At the top of a robot's washing lance, one block must hold the lance to its carrier plate and pass water from the hose to it. The plate is 10 mm thick, has a 28 mm window for the hose fitting, and is screwed on by four M6 x 20 screws on a 56 mm circle; hose fitting and lance each end in an M20 x 1.5 stud, 24 mm long, with a flat sealing ring 24 mm across at its shoulder. The block sees 120 bar of water at 7 l/min, cleaner on the outside, and a 300 N sideways knock at the nozzle, 385 mm below its lower face, and 600 are needed a year.

Everything lies on one axis, so I turn the block from 6061-T6 bar. It is light on the arm, and paint protects it from cleaner.

The 56 mm screw circle sets the diameter. At 76 mm there are 7 mm of metal outside the M6 threads, and the knock, about 140 N m at the plate, is held over a wide face.

Each end has an M20 x 1.5 port with 26 mm of thread, 2 more than the stud, so that the shoulder closes on its ring before the stud bottoms. A 12 mm bore joins the two ports. The length is 86 mm.

The last 16 mm taper to 34 mm, so no square shoulder catches on the work. That end face still carries the 24 mm ring and leaves 7 mm of wall round the thread, where 120 bar gives about 25 MPa.

The model, in OpenSCAD:

```openscad
// Lance head, drawn upside down: Z = 0 is its upper face, on the carrier plate, and +Z points down the lance.

$fn = 96;
eps = 0.01;

LANCE_PLATE_T = 10;
LANCE_THREAD = [20, 1.5];  // diameter, pitch
STUD = 24;

head_d = 76;
head_length = 86;
bore_d = 12;
lead = 1;
cone = [34, 16];  // the diameter that the upper end tapers to, and over what length

bolt_thread = [6, 1];  // diameter, pitch
bolt_length = 20;
bolt_circle = 56;


// A blind tapped hole that goes down from the origin, with its drilled pilot below the thread.
module tapped(thread, depth) {
    d = thread[0];
    pitch = thread[1];
    pilot = d - pitch;
    pilot_depth = depth + 2 * pitch;
    point = pilot / 2 * tan(20);
    rotate_extrude()
        polygon([
            [0, eps], [d / 2, eps], [d / 2, -depth], [pilot / 2, -depth],
            [pilot / 2, -pilot_depth], [0, -pilot_depth - point]
        ]);
}


module body() {
    rotate_extrude()
        polygon([
            [0, 0], [head_d / 2 - lead, 0], [head_d / 2, lead],
            [head_d / 2, head_length - cone[1]], [cone[0] / 2, head_length], [0, head_length]
        ]);
}


// A thread for a stud in each end.
module ports() {
    rotate([180, 0, 0])
        tapped(LANCE_THREAD, STUD + 2);
    translate([0, 0, head_length])
        tapped(LANCE_THREAD, STUD + 2);
}


// Threads for the cap screws that come through the carrier plate.
module bolt_holes() {
    for (angle = [45 : 90 : 315])
        rotate([0, 0, angle])
            translate([bolt_circle / 2, 0, 0])
                rotate([180, 0, 0])
                    tapped(bolt_thread, bolt_length - LANCE_PLATE_T + 2 * bolt_thread[1]);
}


difference() {
    body();
    translate([0, 0, -eps])
        cylinder(d = bore_d, h = head_length + 2 * eps);
    bolt_holes();
    ports();
}
```
